An aluminium robot forearm is clamped to its elbow gearbox by 24 M12 socket screws. Their heads would sink into the casting. This part lies between heads and casting.

- The screws stand on a 150 mm circle, 15° apart. Their heads are 18 mm across.
- Each screw pulls 40 kN, so that friction holds 9,300 N m.
- The casting's face may see 150 MPa at most. Its own screw holes are 13.5 mm.
- It lies in a flat recess, 172 mm across, round a 60 mm opening.
- It gets there through a 175 mm hole.
- The screws leave room for up to 4 mm of thickness.
- 150 pieces a year.

Straight under a head, 40 kN on the 111 mm² between 18 and 13.5 mm is 360 MPa, far over the limit. The screws stand 19.6 mm apart, so loose washers could hardly be wider than the heads. One ring under all 24 uses the metal between them too.

It measures 171 mm outside, which fits the recess, and 126 mm inside. Less the 24 holes of 13.5 mm, about 7,060 mm² bear on the casting: 24 × 40,000 / 7,060 = 136 MPa on average.

A soft ring would dent under the heads and pass the load straight down. So it is wear steel of 450 HB, 3 mm thick, cut by laser with its holes. It needs no other shaping.

The model, in build123d:

```python
"""Elbow pressure ring."""

import math
from collections import namedtuple
from build123d import *

CUT = Mode.SUBTRACT
PITCH = {3: 0.5, 4: 0.7, 5: 0.8, 6: 1, 8: 1.25, 10: 1.5, 12: 1.75, 16: 2, 20: 2.5, 24: 3}
CLEARANCE = {3: 3.4, 4: 4.5, 5: 5.5, 6: 6.6, 8: 9, 10: 11, 12: 13.5, 16: 17.5, 20: 22}
STOCK = 3
LEAD_IN = 0.5
RAMP = (1.1, 3)  # the 20 degree lead-in for an O-ring, wide and deep, to ISO 3601-2


def polar(radius, angle):
    return radius * math.cos(math.radians(angle)), radius * math.sin(math.radians(angle))


def corners_of(width, height, x=0, y=0):
    return [(x + i * width / 2, y + j * height / 2) for i, j in ((1, 1), (-1, 1), (-1, -1), (1, -1))]


CENTRE = [(0, 0)]
Seat = namedtuple("Seat", "plane d height inner fit ramp", defaults=(STOCK, 0, False, False))
Groove = namedtuple("Groove", "plane bore")
Flat = namedtuple("Flat", "plane width height")
Holes = namedtuple("Holes", "plane points d depth kind fine", defaults=("through", 0))
BLIND_KINDS = ("blind", "dowel", "tapped", "notch")
Reducer = namedtuple("Reducer", "name rated d body hub bore length nose flange_top flange_seat "
                                "case_circle case_count case_m case_screw hub_circle hub_group hub_m hub_thread")
ELBOW = Reducer("Elbow", 3700, 290, 240, 190, 36, 115, 10, 70, 95, 266, 16, 10, 40, 150, range(0, 120, 15), 12, 25)
WRIST = Reducer("Wrist", 1200, 190, 156, 120, 52, 66, 6, 18, 36, 174, 12, 8, 30, 92, range(0, 120, 24), 10, 19)
Circlip = namedtuple("Circlip", "kind groove thickness slot rim")
CIRCLIPS = {15: Circlip("DIN 471", 14.3, 1, 1.1, 2.2), 25: Circlip("DIN 471", 23.9, 1.2, 1.3, 3), 30: Circlip("DIN 471", 28.6, 1.5, 1.6, 3.5),
            47: Circlip("DIN 472", 49.5, 1.75, 1.85, -4.4), 55: Circlip("DIN 472", 58, 2, 2.15, -5), 68: Circlip("DIN 472", 71, 2.5, 2.65, -6.1),
            "H15": Circlip("crescent", 13.2, 1, 1.1, 2.4)}
NOTCH_D = 5


def hub_points(size):
    return [polar(size.hub_circle / 2, post + turn) for post in (0, 120, 240) for turn in size.hub_group]


LID = 3
PRESSURE_RINGS = {"Elbow pressure ring": (ELBOW, 126, 171), "Wrist pressure ring": (WRIST, 70, 111)}


def outline(corners):
    """A sketch through corners (x, y) or (x, y, radius)."""
    with BuildSketch() as sketch:
        Polygon(*[corner[:2] for corner in corners], align=None)
        for x, y, *radius in corners:
            if radius:
                fillet(sketch.vertices().sort_by_distance((x, y, 0))[0], radius[0])
    return sketch.sketch


def prism(corners, z0, z1, plane=Plane.XY, mode=Mode.ADD):
    extrude(plane.offset(z0) * outline(corners), z1 - z0, dir=plane.z_dir, mode=mode)


def turn(profile, plane=Plane.XY, mode=Mode.ADD, start=0, arc=360):
    """A profile of (radius, height), revolved about the plane's normal."""
    section = plane.location * Rot(0, 0, start) * Plane.XZ.location * outline(profile)
    revolve(section, Axis(plane.origin, plane.z_dir), arc, mode=mode)


def band(r0, r1, z0, z1):
    return [(r0, z0), (r1, z0), (r1, z1), (r0, z1)]


def discs(d, z0, z1, plane=Plane.XY, points=CENTRE, mode=Mode.ADD):
    with Locations(*[plane.location * Pos(x, y, (z0 + z1) / 2) for x, y in points]):
        Cylinder(d / 2, abs(z1 - z0), mode=mode)


def pitch_of(holes):
    return holes.fine or PITCH[holes.d]


def drill_depth(holes):
    """How deep a blind hole is drilled, to the shoulder of the point."""
    return holes.depth + (2.5 * pitch_of(holes) if holes.kind == "tapped" else 1)


def drill_size(holes):
    if holes.kind.startswith("tapped"):
        return round(holes.d - pitch_of(holes) + 0.01, 1)
    return round(holes.d, 1) - (0.15 if holes.kind in ("reamed", "dowel") else 0)


def hole_profile(holes):
    r, core, deep = holes.d / 2, drill_size(holes) / 2, drill_depth(holes)
    if holes.kind not in BLIND_KINDS:
        return band(0, r, -holes.depth, 0)
    point = core * math.tan(math.radians(31 if holes.kind == "blind" or holes.kind == "dowel" and holes.d > 14 else 20))
    wall = [(core, -deep), (core, -holes.depth), (r, -holes.depth)] if holes.kind == "tapped" else [(r, -deep)]
    mouth = [(r, r - NOTCH_D / 2), (NOTCH_D / 2, 0)] if holes.kind == "notch" else [(r, 0)]
    return [(0, -deep - point), *wall, *mouth, (0, 0)]


def cutters(cut):
    """The solids that a seat, groove, flat or set of holes takes away."""
    with BuildPart() as tool:
        if isinstance(cut, Flat):
            prism(corners_of(cut.width + 1, cut.height + 1), 0, 4 * STOCK)
        elif isinstance(cut, Seat):
            r, top, (wide, deep) = cut.d / 2, cut.height, RAMP if cut.ramp else (LEAD_IN, LEAD_IN)
            turn([(0, 0), (r, 0), *([(r, top - deep), (r + wide, top)] if cut.fit else [(r, top)]), (0, top)])
        elif isinstance(cut, Groove):
            discs(CIRCLIPS[cut.bore].groove, 0, CIRCLIPS[cut.bore].slot)
        else:
            turn(hole_profile(cut))
    return [cut.plane.location * Pos(x, y) * tool.part.solid() for x, y in getattr(cut, "points", CENTRE)]


def machine(*cuts):
    if cuts:
        add([solid for cut in cuts for solid in cutters(cut)], mode=CUT)


def turned(profile, *cuts):
    with BuildPart() as piece:
        turn(profile)
        machine(*cuts)
    return piece.part


def pressure_ring(size, inside, outside):
    return turned(band(inside / 2, outside / 2, 0, LID), Holes(Plane.XY.offset(LID), hub_points(size), CLEARANCE[size.hub_m], LID))


result = pressure_ring(*PRESSURE_RINGS['Elbow pressure ring'])
```
